- Fixed foot of a small servo camera mount. A servo hangs upside down above it and turns about a vertical axis. Datum: that axis, with heights from the host's surface.
- Host: four M2 screws from above, on a 32 × 26 mm rectangle centred 4.7 mm forward (+x) of the axis.
- Servo horn, a nylon cross 1.6 mm thick, lying 3 mm above the host. The arms along x reach 9.7 mm and taper from 6 to 4.8 mm wide; those along y reach 8.4 mm and are 4 mm wide. Holes lie 6.8 mm from the axis, for 1.4 × 4 mm countersunk screws from below.
- A centre screw with a 3.5 mm head is driven from below.
- The turning servo comes down to 7.6 mm within 8.2 mm of the axis, and to 12.8 mm elsewhere.
- Loads: 0.16 N m about the axis, 0.4 N m tipping.
- 100,000 a year.

The base must hold a horn against 0.16 N m and stay clear of a servo turning just above it. Four screws 6.8 mm out share the torque at 0.16 / (4 × 0.0068) = 5.9 N each. Tipping about a short arm's end pulls one screw with at most 0.4 / 0.0152 = 26 N.

The plate is 3 mm thick. With heads sunk 0.6 mm, the 4 mm screws end flush with the horn's upper face. Ribs 1.5 mm high key the horn with 0.1 mm of play, so its holes line up while the screws go in. They run into a round collar, whose top at 10.6 mm stays 2.2 mm below the servo's case.

A 5.4 mm hole passes the centre screw's head. The host's screws sit in counterbores 1.5 mm deep, which leave 1.5 mm of plate under each head.

PA6 stands knocks, and at this volume it is injection moulded. Every feature lies along the vertical draw, so the mould needs no side cores.

CAD program (build123d, mm):

```python
"""Base."""

from math import radians, tan
from build123d import *

DRAFT = 0.5
LEAD_IN = 0.3
MARK = 0.1  # the step that an ejector leaves on a face
HORN_T = 1.6
HORN_PITCH = 2
CROSS_FIRST, CROSS_LONG, CROSS_SHORT, CROSS_SHORT_W = 4.8, 9.7, 8.4, 4
CROSS_ROOT_W, CROSS_TIP_W = 6, 4.8
HORN_SCREW_L = 4
HORN_SCREW_CLEAR = 1.6
HORN_SCREW_HEAD = 2.8
BASE_L, BASE_W, BASE_T, BASE_CORNER, BASE_EDGE, BASE_DRAFT = 38, 32, 3, 2.6, 0.7, 3
BASE_OFFSET = 4.7
MOUNT_X, MOUNT_Y, MOUNT_HOLE, MOUNT_RECESS_D, MOUNT_RECESS = 32, 26, 2.4, 4.1, 1.5  # for M2 screws (ISO 273); a driver reaches each with the servo and what it carries turned aside
COLLAR_D, COLLAR_WALL, COLLAR_TOP, COLLAR_ROOT = 23.4, 1.1, 10.6, 0.3
ACCESS_D = 5.4
RIB_W, RIB_H, RIB_BEND, HORN_PLAY = 1, 1.5, 2, 0.1
BASE_EJECTOR_D, BASE_EJECTOR_R = 3, 8
BASE_SCREW_R = CROSS_FIRST + HORN_PITCH
BASE_SCREW_SINK = BASE_T + HORN_T - HORN_SCREW_L
UP = (Align.CENTER, Align.CENTER, Align.MIN)
DOWN = (Align.CENTER, Align.CENTER, Align.MAX)


def level(z):
    return Plane.XY.offset(z)


def countersink(sink):
    """Hole for a countersunk horn screw whose head lies sink deep, from z = 0 up."""
    head, shank = HORN_SCREW_HEAD / 2, HORN_SCREW_CLEAR / 2
    with BuildPart() as hole:
        with BuildSketch(Plane.XZ):
            Polygon((0, -1), (head, -1), (head, sink), (shank, sink + head - shank), (shank, BASE_T), (0, BASE_T), align=None)
        revolve(axis=Axis.Z)
    return hole.part


def cross_outline(grow=0.0, reach=None):
    """The trimmed cross horn's arms: the long, tapered pair lies along x."""
    long, short = reach or CROSS_LONG, reach or CROSS_SHORT
    root = CROSS_ROOT_W / 2 + grow
    tip = root - (CROSS_ROOT_W - CROSS_TIP_W) / 2 * long / CROSS_LONG
    with BuildSketch() as cross:
        Polygon((long, tip), (0, root), (-long, tip), (-long, -tip), (0, -root), (long, -tip), align=None)
        SlotOverall(2 * short, CROSS_SHORT_W + 2 * grow, rotation=90)
    return cross.sketch


def horn_pocket(grow):
    with BuildSketch() as pocket:
        add(cross_outline(grow, COLLAR_D))
        fillet(pocket.vertices().sort_by_distance((0, 0, 0))[:4], RIB_BEND + HORN_PLAY - grow)
    return pocket.sketch


def horn_ribs():
    """Four bent ribs make the pocket that keys the cross horn."""
    with BuildPart() as ribs:
        with BuildSketch(level(BASE_T)):
            add(horn_pocket(HORN_PLAY + RIB_W))
            add(horn_pocket(HORN_PLAY), mode=Mode.SUBTRACT)
            Circle((COLLAR_D - COLLAR_WALL) / 2, mode=Mode.INTERSECT)
        extrude(amount=RIB_H)
        chamfer(ribs.edges().group_by(Axis.Z)[-1], LEAD_IN)
    return ribs.part


with BuildPart() as base:
    with BuildSketch():
        with Locations((BASE_OFFSET, 0)):
            RectangleRounded(BASE_L, BASE_W, BASE_CORNER)
    extrude(amount=BASE_T, taper=BASE_DRAFT)
    fillet(base.edges().group_by(Axis.Z)[-1], BASE_EDGE)
    # collar round the pan servo's output
    with BuildSketch(Plane.XZ):
        outer, lean = COLLAR_D / 2, (COLLAR_TOP - BASE_T) * tan(radians(2 * DRAFT))
        Polygon((outer - COLLAR_WALL - lean, BASE_T), (outer + lean, BASE_T), (outer, COLLAR_TOP), (outer - COLLAR_WALL, COLLAR_TOP), align=None)
    revolve(axis=Axis.Z)
    fillet(base.edges(Select.LAST).filter_by(GeomType.CIRCLE).group_by(Axis.Z)[0], COLLAR_ROOT)
    add(horn_ribs())
    with Locations((0, 0, BASE_T)):
        with PolarLocations(BASE_EJECTOR_R, 4, start_angle=45):
            Cylinder(BASE_EJECTOR_D / 2, MARK, align=DOWN, mode=Mode.SUBTRACT)
    # access to the centre screw, and the four horn screws from below
    Cylinder(ACCESS_D / 2, BASE_T, align=UP, mode=Mode.SUBTRACT)
    with PolarLocations(BASE_SCREW_R, 4):
        add(countersink(BASE_SCREW_SINK), mode=Mode.SUBTRACT)
    # mounting holes
    with Locations((BASE_OFFSET, 0, BASE_T)):
        with GridLocations(MOUNT_X, MOUNT_Y, 2, 2):
            CounterBoreHole(MOUNT_HOLE / 2, MOUNT_RECESS_D / 2, MOUNT_RECESS)

result = base.part
```
